One shaft design serves both drives of a pallet shuttle, so size it for the harder one. It takes torque from a chain and shares it between both ends. Positions are from its middle.

- Self-aligning pillow blocks with inner rings of 35 bore: one from 30.1 to 73, one from -74.6 to -117.5.
- Sprocket, bore 35, two keyways, keys 10 x 8 x 50: from 73 to 123; its teeth run at 117.
- Coupling hubs, bore 28, keys 8 x 7 x 32: from 125.3 to 161.3 on both sides.

The lift puts 340 N m into the sprocket with a chain pull of 4.3 kN, and half the torque leaves at each end. The travel drive puts in 47 N m, and under 140 at its peak. Rings and hubs must slide on by hand. Build rate: 300 shafts a year.

The chain pulls 62 mm outside the nearer block's centre: 4.3 kN x 62 = 267 N m, 63 MPa in a 35 mm shaft. C45 is enough.

I start from 38.1 bright bar and leave it untouched between -74.6 and 30.1. Its two shoulders then locate the bearing rings. The seats beyond are 34.97 and the ends 27.97, so everything slides on. The whole shaft is 322.6 long.

The sprocket has two keyways, opposite each other. At 340 N m each key takes 9.7 kN on about 40 x 2.7 mm of flank, 90 MPa; a single one would see twice that. At the ends, where 170 N m leave, one keyway each sees about 140 MPa, which C45 still takes, and it runs out at the end face. Three of the four lie in line, so one clamping mills them.

The model, in build123d:

```python
"""Cross shaft."""

from build123d import *

SLIP = 0.03
STUB_D = 28
LEAD_IN = 1
KEY = (8, 7, 32)
BIG_KEY = (10, 8, 50)
KEY_SINK = 4
BIG_KEY_SINK = 5
PILLOW = dict(high=47.6, length=110, width=48, foot=13, body=28, bolts=80, thread=20, seat=72, ring=46.1, short=17.5, long=25.4)  # UCPA207
CHAIN_40 = dict(pitch=12.7, roller=7.92, inner=7.95, pin=3.97, length=31, height=12, plate=1.5, tooth=7, row=14.4)
COUPLING_X = 165
COUPLING_L = 36
COUPLING_GAP = CHAIN_40["row"] - CHAIN_40["tooth"]
CROSS_HALF = COUPLING_X - COUPLING_GAP / 2
OPEN_KEYWAY, COUPLING_KEY = (*KEY[:2], KEY[2] + 2 * KEY[0]), KEY[2] / 2 - KEY[0] / 2  # runs out at a shaft's end; its middle lies this far in
CROSS_D, CROSS_SEAT_D, SPROCKET_X, SPROCKET_L = 38.1, 35, 73, 50
PILLOW_XS = (SPROCKET_X - PILLOW["short"], -100)
CROSS_SHOULDERS, CROSS_NECK, CROSS_KEY = (PILLOW_XS[0] - PILLOW["long"], PILLOW_XS[1] + PILLOW["long"]), CROSS_HALF - COUPLING_L, SPROCKET_X + SPROCKET_L / 2
UP = (Align.CENTER, Align.CENTER, Align.MIN)


def rims(part, *circles):
    """The round edges of a turned piece at these (diameter, z)."""
    return [e for e in part.edges().filter_by(GeomType.CIRCLE) if any(abs(2 * e.radius - d) < 0.001 and abs(e.arc_center.Z - z) < 0.001 for d, z in circles)]


def step(d, z0, z1, mode=Mode.ADD):
    with Locations((0, 0, z0)):
        Cylinder(d / 2, z1 - z0, align=UP, mode=mode)


def keyway(d, z, key=KEY, sink=KEY_SINK, way=1):
    """A keyway on the +x side of a shaft along z, or with way -1 on the other."""
    with BuildSketch(Plane((way * (d / 2 - sink), 0, z), x_dir=(0, 0, 1), z_dir=(way, 0, 0))) as outline:
        SlotOverall(key[2], key[0])
    extrude(outline.sketch, amount=2 * sink, mode=Mode.SUBTRACT)


stub, seat = STUB_D - SLIP, CROSS_SEAT_D - SLIP
with BuildPart() as shaft:
    step(stub, -CROSS_HALF, CROSS_HALF)
    step(seat, -CROSS_NECK, CROSS_NECK)
    step(CROSS_D, *sorted(CROSS_SHOULDERS))
    chamfer(rims(shaft, *[(d, s * z) for d, z in ((stub, CROSS_HALF), (seat, CROSS_NECK)) for s in (-1, 1)]), LEAD_IN)
    for s in (-1, 1):
        keyway(CROSS_SEAT_D, CROSS_KEY, BIG_KEY, BIG_KEY_SINK, s)
        keyway(STUB_D, s * (CROSS_HALF - COUPLING_KEY), OPEN_KEYWAY)

result = shaft.part
```
